This part runs across the low-voltage end of a transformer tank, under the sheet-metal throat that leads to the switchgear. The throat's floor, 3 mm sheet and 1150 mm wide, is set on it at 1545 mm above the pad and then welded to the wall. It also has to stiffen that wall, which is 15 mm stainless plate, 1155 mm wide between the side walls, and free from here up to the rim at 2340 mm. Gas in the tank pushes the wall outward with up to 69 kPa; while the tank is filled under vacuum, the air pushes it inward with up to 101 kPa. Four stems for up to 3007 A pass through the wall at 1900 mm. Below the throat's floor the nearest fitting begins 169 mm from the wall. It is outdoors, its two ends shut by welded 6 mm caps; 150 a year.

A seat for the throat and a rib for the wall can be the same bar. I saw it from 100 × 40 × 4 mm rectangular tube, 1085 mm long, which reaches to within 35 mm of each side wall's inner face.

The 100 mm side stands outward. Against bulging of the wall the tube is then about 4.3 times as stiff as when laid flat, 1.16 against 0.27 million mm⁴, and the throat's floor gets a level seat 100 mm deep while it is welded. The fitting at 169 mm stays clear.

With this edge held, the wall above spans 795 mm. As a strip fixed at both edges it sees 0.069 × 795²/(2 × 15²) = 97 MPa. In the vacuum of filling it sees 0.101 × 795²/(2 × 15²) = 142 MPa, still under the 205 MPa or so at which 304 stainless yields.

Mild steel is allowed here although the wall is stainless: the bar lies 355 mm below the stems' axes and closes no magnetic ring round any single one. It is painted after welding.

The part in OpenSCAD (millimetres):

```openscad
// Ledge. The box section under the throat.
// The origin lies on the wall's outer face, midway along the tube and 20 mm below its seat;
// x runs along the tube, y up and z outward.

$fn = 96;

LEDGE = [1085, 40, 100];
LEDGE_T = 4;

long = LEDGE[0];
high = LEDGE[1];
deep = LEDGE[2];

module rounded_rectangle(size, r) {
    offset(r = r)
        square([size[0] - 2 * r, size[1] - 2 * r], center = true);
}

// sketches in a wall's frame: (outward, up)
module side() {
    rotate([0, -90, 0]) children();
}

side()
    linear_extrude(height = long, center = true)
        translate([deep / 2, 0])
            difference() {
                rounded_rectangle([deep, high], 2 * LEDGE_T);
                rounded_rectangle([deep - 2 * LEDGE_T, high - 2 * LEDGE_T], LEDGE_T);
            }
```
